- Separates a transformer's 120 V secondary from the outer of its two primaries, which can be connected to a 480 V supply.
- It lies on the secondary and the primary is wound over it, under tension.
- The secondary's outside, measured from the coil's centre: flat sides at 46.2 mm, and ends at 69.2 mm, bowed on a 119.2 mm radius. The corners have a radius of 13.8 mm.
- Both windings have turns 70 mm high, centred at the same level. The height available is 84.7 mm.
- Radial room: 1 mm. The space between the windings also adds leakage, which lowers the output when contactors pull in.
- Test between windings: 2.5 kV for one minute. Surface path between them: 8 mm at least.
- Class 105 insulation, varnished and baked with the coil.
- Yearly need: 5,000.

A barrier between two windings has to be thin, whole and longer than the turns. This one is paper and film wound straight onto the secondary on the winding machine, so it takes the coil's shape and needs no tool. Its outline is closed and convex all round, which lets it lie tight.

It is 0.5 mm thick. The test then puts 2.5 / 0.5 = 5 kV/mm across it, which is the film's job; the paper gives the next winding a bed. A thicker barrier would use up window width and add leakage.

The height is 84 mm against 70 mm of turns, so 7 mm stands out at each end. A surface path from one winding to the other has to go up, over the edge and down again: 7 + 0.5 + 7 = 14.5 mm, well over the 8 mm asked.

The part in OpenSCAD (millimetres):

```openscad
// Outer barrier.

$fn = 360;

FRONT = -1;
BACK = 1;
COIL_H = 84;
BOW_CENTRE = 50;
PAPER = 0.15;
TUBE_WALL = 1.5;
BARRIER_T = 0.5;
ENAMEL = 0.12;

// Contours are [half width, bow radius, corner radius]
EVEN = [1, 1, 1];    // how a contour grows under paper
LAY = [1, 1, 0.7];   // and under wire
BORE = [29, 102, 1]; // inside of the tube that the coil is wound on
TUBE = BORE + EVEN * TUBE_WALL;

AWG = [[15, 1.45], [10, 2.59]]; // gauge, wire diameter

// The outer contour of a winding of count layers on the contour inner
function wound(inner, count, gauge) =
    let (layer = LAY * (lookup(gauge, AWG) + ENAMEL),
         pitch = layer + EVEN * PAPER)
    inner + pitch * (count - 1) + layer;

INNER_PRIMARY = wound(TUBE, 4, 15);
SECONDARY = wound(INNER_PRIMARY + EVEN * BARRIER_T, 3, 10);

inner = SECONDARY;
outer = SECONDARY + EVEN * BARRIER_T;
height = COIL_H;
eps = 0.01;

// Straight sides and bowed ends, with rounded corners
module contour(size) {
    half = size[0];
    bow = size[1];
    corner = size[2];
    offset(r = corner)
        intersection() {
            square([2 * (half - corner), 2 * bow], center = true);
            intersection_for (side = [FRONT, BACK])
                translate([0, side * BOW_CENTRE])
                    circle(r = bow - corner);
        }
}

module band() {
    difference() {
        linear_extrude(height = height, center = true)
            contour(outer);
        linear_extrude(height = height + 2 * eps, center = true)
            contour(inner);
    }
}

band();
```
